This part carries a rubber lip across the front of a sweeper's broom chamber, and swings forward to let cans in.

Positions are in mm: x from the centre, y rearward, z above the road.
- Swings 80° forward between two walls with inner faces at x = ±306.
- Pivot axis at y = 372, z = 148: a 10 mm pin from each wall, in a flanged bush of 12 outside, 9 long.
- Rubber lip: seats on a flat at y = 398, with M6 screws at z = 112 and x = ±80 and ±240.
- A fixed wall behind starts at y = 405; nothing above the pivot may touch it during the swing.
- A steel lug for the lifting actuator is joined to the front at x = −200.
- If litter jams the far end, the actuator twists the part with up to 83 N m.
- Grit and water; 200 a year.

The jam decides the thickness. Twist runs from the lug along an open strip 70 mm high. At 6 mm the shear is 83,000 / (70 × 6² / 3) = 99 MPa, which S235 stands. At 4 mm it would be 222 MPa, beyond its shear yield of about 135.

So the part is one laser-cut strip of 6 mm S235 with both ends folded forward into ears. The ears carry the 12 mm bush holes, reamed in line, and their outer faces stand 1.5 mm from the walls, enough for the bush flanges and some play. The strip also gives the M6 lip screws 6 mm of thread.

The top edge is at z = 165. Its rear corner lies 31 mm from the pivot and so reaches y = 403 at most, 2 mm short of the fixed wall.

The model, in build123d:

```python
"""Flap plate."""

import math
from functools import cache
from build123d import *

DECK_T = 12
CHEEK_OUT = 318
END_GAP = 1.5  # between weldments that turn on each other: a bush's flange of 1, and play for the welder
CHEEK_X = CHEEK_OUT - DECK_T
STRIP_X = (-240, -80, 80, 240)
FLAP_PIVOT = (372, 148)
FLAP_Y = 392
FLAP_X = CHEEK_X - END_GAP
FLAP_STRIP_Z = 112
FLAP_T = 6


def rounded_outline(corners, plane=Plane.XY, mirrored=False):
    """A face from corners (u, v, radius); mirrored gives both halves about u = 0."""
    corners = [(*c, 0)[:3] for c in corners]
    if mirrored:
        corners = [*corners, *[(-u, v, r) for u, v, r in reversed(corners) if u]]
    edges, ends = [], []
    for before, (u, v, r), after in zip(corners[-1:] + corners, corners, corners[1:] + corners[:1]):
        at = Vector(u, v)
        a, b = (Vector(*before[:2]) - at).normalized(), (Vector(*after[:2]) - at).normalized()
        half = math.radians(a.get_angle(b)) / 2
        if half > math.pi / 2 - 1e-6:
            continue
        ends.append((at + a * r / math.tan(half), at + b * r / math.tan(half), r and at + (a + b).normalized() * (r / math.sin(half) - r)))
    for (start, end, middle), following in zip(ends, ends[1:] + ends[:1]):
        if (end - start).length > 1e-6:
            edges.append(Edge.make_three_point_arc(start, middle, end))
        if (following[0] - end).length > 1e-6:
            edges.append(Edge.make_line(end, following[0]))
    face = Face(Wire(edges))
    return plane * (face if face.normal_at().Z > 0 else -face)


def folded(points, thickness, radius, plane):
    """The section of a bent sheet. The points run along one face, and the metal lies to their left."""
    points = [Vector(p) for p in points]
    ways = [(b - a).normalized() for a, b in zip(points, points[1:])]
    near, far = [], []
    for point, before, after in zip(points, ways[:1] + ways, ways + ways[-1:]):
        a, b, turn = Vector(-before.Y, before.X), Vector(-after.Y, after.X), before.cross(after).Z
        other = point + (a + b) * (thickness / (1 + a.dot(b)))
        near.append((point.X, point.Y, 0 if abs(turn) < 1e-9 else radius + thickness * (turn > 0)))
        far.append((other.X, other.Y, 0 if abs(turn) < 1e-9 else radius + thickness * (turn < 0)))
    return rounded_outline(near + far[::-1], plane)


@cache
def make_flap_plate():
    with BuildPart() as flap:
        tip = FLAP_PIVOT[0] - 16
        extrude(folded([(-FLAP_X, tip), (-FLAP_X, FLAP_Y + FLAP_T), (FLAP_X, FLAP_Y + FLAP_T), (FLAP_X, tip)][::-1], FLAP_T, 6, Plane.XY.offset(95)), amount=70, dir=(0, 0, 1))
        with BuildSketch(Plane.YZ):
            with Locations(FLAP_PIVOT):
                Circle(6)
        extrude(amount=FLAP_X, both=True, mode=Mode.SUBTRACT)
        with BuildSketch(Plane.XZ.offset(-FLAP_Y)):
            with Locations(*[(x, FLAP_STRIP_Z) for x in STRIP_X]):
                Circle(3)
        extrude(amount=-FLAP_T, mode=Mode.SUBTRACT)
    return flap.part


result = make_flap_plate()
```
